A small servo tilts a drone's camera through a pair of gears. Design the driven gear, the one on the camera's trunnion. Datum: the tilt axis, with x 0 at the trunnion's shoulder.

- Mating gear: nylon, 26 teeth, module 0.5, 20° pressure angle, 2.2 mm wide, its axis 14.5 mm away. With the camera level, that axis lies 11.5° anticlockwise from the way the trunnion's flat faces, seen from the cover.
- Trunnion: 4.4 mm round with a flat 1.5 mm from the axis. The gear must turn with it without a screw.
- A fixed cover stands 2.4 mm from the shoulder, and the housing leaves a radius of 9.2 mm.
- The camera moves 90°; the servo can turn 120° and gives 15 mN·m.
- It runs dry, without grease or upkeep.
- 100,000 pieces a year.

The centre distance settles the teeth: 2 × 14.5/0.5 = 58 in all, less 26, leaves 32. Ninety degrees at the camera then take 111° of the servo's 120°. The tip radius is 8.5 mm, inside the 9.2 mm housing.

I mould it in acetal, which runs well dry against nylon. The servo's 15 mN·m become 18 mN·m here, or 2.3 N at the 8 mm pitch radius. On a tooth 2.2 mm wide that is about 6 MPa in bending, so a plain flat gear is enough. Each tooth is thinned by 0.075 mm for backlash.

The bore is 4.34 mm with a flat at 1.47 mm, a light press on the trunnion. The flat carries the torque, and shoulder and cover keep the gear in place with 0.2 mm of play. A dimple 0.6 mm deep in the inner face sinks the gate's stub below that face.

The model, in build123d:

```python
"""Pod gear. Here z is the tilt axis, with z = 0 at the trunnion's shoulder and the cover toward +z; the trunnion's flat faces +x."""

import math
from build123d import *

DRAFT = 1.0
TILT_PIN = 4.4
MODULE = 0.5
POD_TEETH = 32
GEAR_WIDTH = 2.2
SERVO_ANGLE = 11.5
GEAR_GATE, GATE_SINK = (3.8, 0), 0.6  # a dimple in the gear's inner face takes the gate's stub


def polar(radius, angle):
    return radius * math.cos(math.radians(angle)), radius * math.sin(math.radians(angle))


def rect(x0, y0, x1, y1, r=0):
    return [(x0, y0, r), (x1, y0, r), (x1, y1, r), (x0, y1, r)]


def outline(points, inset=0.0):
    """A closed wire through corners (x, y) or (x, y, radius), set in by inset."""
    corners = [Vector(p[0], p[1]) for p in points]
    turn = math.copysign(1, sum(a.cross(b).Z for a, b in zip(corners, corners[1:] + corners[:1])))
    ends = []
    for k, p in enumerate(corners):
        a, b = (p - corners[k - 1]).normalized(), (corners[(k + 1) % len(corners)] - p).normalized()
        p += Vector(-a.Y - b.Y, a.X + b.X) * (turn * inset / (1 + a.dot(b)))
        radius = points[k][2] if len(points[k]) > 2 else 0
        if radius:
            radius = max(radius - inset * math.copysign(1, turn * a.cross(b).Z), 0.3)
            half = math.acos(a.dot(b)) / 2
            ends.append((p - a * radius * math.tan(half), p + (b - a).normalized() * radius * (1 / math.cos(half) - 1), p + b * radius * math.tan(half)))
        else:
            ends.append((p,))
    edges = []
    for here, there in zip(ends, ends[1:] + ends[:1]):
        edges += [Edge.make_three_point_arc(*here)] if len(here) == 3 else []
        edges.append(Edge.make_line(here[-1], there[0]))
    return Wire(edges)


def slab(points, start, end, draft=DRAFT, inset=0.0, on=Plane.XY):
    """An outline extruded from height start to end; it narrows toward end by the draft."""
    face, way = Face(on.offset(start) * outline(points, inset)), on.z_dir * (end - start)
    if not draft:
        return Solid.extrude(face, way)
    return Solid.extrude_taper(face if face.normal_at().dot(way) > 0 else -face, way, draft)


def bar(points, start, end, on=Plane.XY, inset=0.0):
    """An outline extruded without draft."""
    return slab(points, start, end, 0, inset, on)


def peg(at, d, start, end, draft=0.6, on=Plane.XY):
    """A round boss or hole of diameter d at height start; it narrows toward end by the draft."""
    base = Plane(on.from_local_coords((at[0], at[1], start)), on.x_dir, on.z_dir * math.copysign(1, end - start))
    length = abs(end - start)
    if not draft:
        return Solid.make_cylinder(d / 2, length, base)
    return Solid.make_cone(d / 2, d / 2 - length * math.tan(math.radians(draft)), length, base)


def hole(at, d, start, end, on=Plane.XY):
    return peg(at, d, start, end, 0, on)


def cut(*solids):
    add(list(solids), mode=Mode.SUBTRACT)


def keep(solid):
    add(solid, mode=Mode.INTERSECT)


def common(first, *others):
    """What several solids share."""
    with BuildPart() as part:
        add(first)
        for other in others:
            keep(other)
    return part.part


teeth = POD_TEETH
bore = TILT_PIN - 0.06
flat = 1.47
phase = SERVO_ANGLE

pitch = MODULE * teeth / 2
base, tip, root = pitch * math.cos(math.radians(20)), pitch + MODULE, pitch - 1.25 * MODULE
involute = lambda r: math.tan(a := math.acos(min(base / r, 1))) - a
half = lambda r: math.degrees((math.pi * MODULE / 2 - 0.075) / (2 * pitch) + involute(pitch) - involute(r))
with BuildPart() as part:
    with BuildSketch():
        with BuildLine():
            for k in range(teeth):
                middle = phase + 360 * k / teeth
                up, down = ([polar(r, middle + way * half(r)) for r in (root, pitch, tip)] for way in (-1, 1))
                ThreePointArc(*up)
                Line(up[2], down[2])
                ThreePointArc(*down)
                Line(down[0], polar(root, middle + 360 / teeth - half(root)))
        make_face()
    extrude(amount=GEAR_WIDTH)
    cut(common(hole((0, 0), bore, 0, GEAR_WIDTH), bar(rect(-bore, -bore, flat, bore), 0, GEAR_WIDTH)))
    cut(peg(GEAR_GATE, 2.8, 0, GATE_SINK, 15))

result = part.part
```
